First gear of a toy's clockwork. It turns with the arbor when the spring runs down and lets it slip past in winding. z is along the arbor, from the toy's middle.

The nylon arbor has a 2.8 journal up to z −1.65. From there to z −0.35 it carries two springy struts, opposite each other, whose tips reach radius 4.8 when free. They need about 0.3 of overlap and push with up to 18.6 N mm in all.

The gear drives a nylon pinion of 8 teeth, module 0.4, at 8.0 mm distance, z −3.45 to −0.45. On the same shaft a wheel of 5.1 tip radius turns at z −4.55 to −3.45. The case's floor is at z −4.8 and its ceiling at −0.2. Greased; 300,000 pieces a year.

8.0 mm at module 0.4 leaves 32 teeth against the pinion's 8. Acetal runs well on the nylon pinion and journal.

The neighbouring wheel reaches to 2.9 mm from this axis, so the toothed rim starts above it, at z −2.7. A slim 4.4 hub goes on down past it. That makes the bore 3 mm long, which keeps the gear from tilting.

The struts lie inside the rim, on 12 ratchet teeth with crests at radius 4.5 and roots at 5.1. The hub stands 0.15 above the web and keeps them off it.

The gate is sunk in a notch across the rim and one tooth. That tooth keeps 1.85 mm of width: 2.9 N / (1.85 × 0.4 × 0.3) = 13 MPa, low for acetal.

The model, in FreeCAD:

```python
"""Clutch gear. Loose on the arbor, on a long hub; the pawl lies in its ratchet."""

import math
import FreeCAD as App
import Part
from FreeCAD import Vector

RUN = 0.1  # bearings of the clockwork over their shafts
END_PLAY = 0.15  # at each end of a shaft
MODULE = 0.4
SHIFT = 0.35
BACKLASH = 0.1
WHEEL_TIP, PINION_TIP, TIP_ROOM = 0.75, 1.3, 0.3  # in modules; the contact ratio stays over 1.1 with all play taken up
CLUTCH_TEETH = 32
PINION_TEETH = 8
MIDDLE_WIDTH = 1.1
RATCHET_TEETH, RATCHET_CREST, RATCHET_ROOT, CREST_LAND = 12, 4.5, 5.1, 4
CLUTCH_WIDTH, CLUTCH_WEB, CLUTCH_BOSS, CLUTCH_HUB_D = 2.35, 0.85, 0.15, 4.4
FLIP_JOURNAL_D = 2.8
CASE_HALF = 6.1
BEARING_WALL = 1.3
FLOOR = BEARING_WALL - CASE_HALF
TEETH_IN, LAYER_GAP = 0.1, 0.25  # teeth end short of the shoulders, and wheels that overlap stand apart
PASS_GAP = 0.5  # teeth that pass each other out of mesh stand further apart than both shafts can float
LOW_PLANE = FLOOR + END_PLAY + TEETH_IN
HUB_PLANE = LOW_PLANE + MIDDLE_WIDTH + LAYER_GAP  # a layer's gap above the neighbouring wheel
MID_PLANE = HUB_PLANE + PASS_GAP  # underside of the toothed rim
GATE_NOTCH, GATE_SUNK = 1.0, 0.5  # keeps a gate's scar off a thrust face


def polar(r, degrees):
    return Vector(r * math.cos(math.radians(degrees)), r * math.sin(math.radians(degrees)), 0)


def centres(wheel, module=MODULE):
    return module * (wheel + PINION_TEETH) / 2


FIRST_MESH = centres(CLUTCH_TEETH)


def bore(d, mouth, end, lead_in):
    """A hole along z with a lead-in at its mouth."""
    r, neck = d / 2, mouth - lead_in
    hole = Part.makeCylinder(r, neck - end, Vector(0, 0, end))
    return hole.fuse(Part.makeCone(r, r + lead_in, lead_in, Vector(0, 0, neck)))


def gear_outline(count, module=MODULE):
    """Involute teeth at 20 degrees with round roots. Pinions are shifted out and wheels in; the backlash comes off the wheels."""
    pinion, pressure, step = count == PINION_TEETH, math.radians(20), 360 / count
    shift, high, deep = (SHIFT, PINION_TIP, WHEEL_TIP) if pinion else (-SHIFT, WHEEL_TIP, PINION_TIP)
    pitch = module * count / 2
    base, root, tip = pitch * math.cos(pressure), pitch - module * (deep + TIP_ROOM), pitch + module * high
    thickness = module * (math.pi / 2 + 2 * shift * math.tan(pressure)) - (0 if pinion else BACKLASH)

    def half(r):
        roll = math.acos(min(base / r, 1))
        return math.degrees(thickness / (2 * pitch) + math.tan(pressure) - pressure - math.tan(roll) + roll)

    foot = root + 0.9 * base * math.radians(step / 2 - half(base))  # where the root's round meets the flank
    low = max(base, foot) if base > foot + 0.05 else foot
    edges = []
    for at in (step * i for i in range(count)):
        if low > foot:
            edges.append(Part.LineSegment(polar(foot, at - half(foot)), polar(low, at - half(low))).toShape())
        edges.append(Part.Arc(*[polar(r, at - half(r)) for r in (low, (low + tip) / 2, tip)]).toShape())
        edges.append(Part.LineSegment(polar(tip, at - half(tip)), polar(tip, at + half(tip))).toShape())
        edges.append(Part.Arc(*[polar(r, at + half(r)) for r in (tip, (low + tip) / 2, low)]).toShape())
        if low > foot:
            edges.append(Part.LineSegment(polar(low, at + half(low)), polar(foot, at + half(foot))).toShape())
        edges.append(Part.Arc(polar(foot, at + half(foot)), polar(root, at + step / 2), polar(foot, at + step - half(foot))).toShape())
    return Part.Face(Part.Wire(edges))


def layer(outline, z_from, z_to):
    return outline.translated(Vector(0, 0, z_from)).extrude(Vector(0, 0, z_to - z_from))


WEB_PLANE = MID_PLANE + CLUTCH_WEB
PAWL_TOP = MID_PLANE + CLUTCH_WIDTH


def clutch_notch():
    """Across the rim and one tooth."""
    notch = Part.makeBox(FIRST_MESH, GATE_NOTCH, GATE_SUNK, Vector(0, -GATE_NOTCH / 2, PAWL_TOP - GATE_SUNK))
    return notch.rotated(Vector(0, 0, 0), Vector(0, 0, 1), 360 / CLUTCH_TEETH)


pitch, start = 360 / RATCHET_TEETH, FLOOR + END_PLAY - RUN / 2
gear = layer(gear_outline(CLUTCH_TEETH), MID_PLANE, PAWL_TOP)
points = [polar(r, pitch * i + a) for i in range(RATCHET_TEETH) for r, a in ((RATCHET_ROOT, 0), (RATCHET_CREST, 0), (RATCHET_CREST, CREST_LAND))]
ratchet = Part.Face(Part.makePolygon(points + points[:1]))
gear = gear.cut(layer(ratchet, WEB_PLANE, WEB_PLANE + CLUTCH_WIDTH))
gear = gear.cut(clutch_notch())
# its end keeps the pawl off the web
hub = Part.makeCylinder(CLUTCH_HUB_D / 2, WEB_PLANE + CLUTCH_BOSS - start, Vector(0, 0, start))
gear = gear.fuse(hub).removeSplitter()
gear = gear.cut(bore(FLIP_JOURNAL_D + RUN, WEB_PLANE + CLUTCH_BOSS, start, RUN))

result = gear.removeSplitter()
Part.show(result)
```
